An upper arm of a greeting robot is two flat links side by side, and it needs a cover; this is the half that faces the body, 300 a year. Take the shoulder's axis as zero, x outward from the arm's middle and z up. The inner link's face lies at x -20, 31 mm wide, with M3 threads at z -75 and -125. The shoulder's ball ends at z -34. At the elbow a rounded column, 50 x 60 mm, rises to z -152 and must disappear inside the cover. The outer half meets this one at x 0 with a lip 2 mm long on the inner 1.2 mm of its wall, and is bonded to it. A fixed drum stands at x -44 down to z -57. People may grip the arm, but the links carry the pull.

The cover has to look smooth, weigh little and hold on the link's two threads. I mould it in white ABS, 2.6 thick, with 1 degree of draft from the seam.

Its outline runs through ovals that swell from 30 to 36 toward the body and narrow again at the elbow, so it stays at least 8 clear of the drum. It starts at z -35, 1 mm under the ball. The lower edge slants by 18 degrees through z -169; it is highest in the wall toward the body, at x -34, where it lies at z -158, which still hides the column's top 6 mm.

Two wells sink from the outside to the link. Their ends bear on it, so the M3 screws pull plastic against metal and cannot bend the skin. They are 6.5 across at the bottom, enough for the screw's head, and widen outward with the draft.

Along the seam a rebate 2.3 deep leaves the outer 1.3 of the wall standing over the other half's lip, with 0.1 of play for the bond.

The part in CadQuery (millimetres):

```python
"""Inner sleeve."""

import math
import cadquery as cq

CLEARANCE = {2.5: 2.9, 3: 3.4, 4: 4.5, 5: 5.5, 6: 6.6, 8: 9, 10: 11}  # ISO 273, medium
SEAM = 1
PLATE = 3
DRAFT, SKIN, LIP, SCREW_WELL = 1, 2.6, 2, 6.5  # moulded covers
REBATE = LIP + 0.3
SERVO_DEPTH = 34
BALL_CUT = -34
SLEEVE_EDGE, SLEEVE_SLANT, SLEEVE_SCREWS = -169, 18, (-75, -125)
SLEEVE = [(-33, 30, 30), (-50, 33.5, 35), (-80, 36, 38), (-130, 35.5, 37), (-185, 33, 35)]  # z, x and y radii
LINK_X = -SERVO_DEPTH / 2 - PLATE
REACH = 50  # beyond the skin on every side


def tan(degrees):
    return math.tan(math.radians(degrees))


def limb(rows, inset=0):
    """A smooth body through oval sections."""
    sections = [
        cq.Wire.makeEllipse(
            x - inset, y - inset, cq.Vector(0, 0, z), cq.Vector(0, 0, 1), cq.Vector(1, 0, 0)
        )
        for z, x, y in rows
    ]
    return cq.Workplane(obj=cq.Solid.makeLoft(sections))


INWARD = cq.Vector(-1, 0, 0)


def post(x, z, d, length):
    """A drafted boss or well that starts at d and widens inward."""
    return cq.Workplane(
        obj=cq.Solid.makeCone(d / 2, d / 2 + length * tan(DRAFT), length, cq.Vector(x, 0, z), INWARD)
    )


# the inner half, between the drafted top edge and the slanted end
top = BALL_CUT - SEAM
outline = (
    cq.Workplane("XZ")
    .polyline(
        [
            (0, top),
            (-REACH, top - REACH * tan(DRAFT)),
            (-REACH, SLEEVE_EDGE + REACH * tan(SLEEVE_SLANT)),
            (0, SLEEVE_EDGE),
        ]
    )
    .close()
    .extrude(REACH, both=True)
)
sleeve = limb(SLEEVE).cut(limb(SLEEVE, SKIN)).intersect(outline)

# the rebate for the other half's lip
rebate = (
    cq.Workplane("XY")
    .box(REBATE, 2 * REACH, 200, centered=(False, True, False))
    .translate((-REBATE, 0, -200))
)
sleeve = sleeve.cut(limb(SLEEVE, SKIN / 2).intersect(rebate))

# wells that bear on the link
for z in SLEEVE_SCREWS:
    sleeve = sleeve.union(post(LINK_X, z, SCREW_WELL + 3, 30).intersect(limb(SLEEVE, SKIN / 2)))
for z in SLEEVE_SCREWS:
    sleeve = sleeve.cut(post(LINK_X - SKIN, z, SCREW_WELL, 30))

screw_holes = (
    cq.Workplane("YZ", origin=(LINK_X, 0, 0))
    .pushPoints([(0, z) for z in SLEEVE_SCREWS])
    .circle(CLEARANCE[3] / 2)
    .extrude(8, both=True)
)

result = sleeve.cut(screw_holes)
```
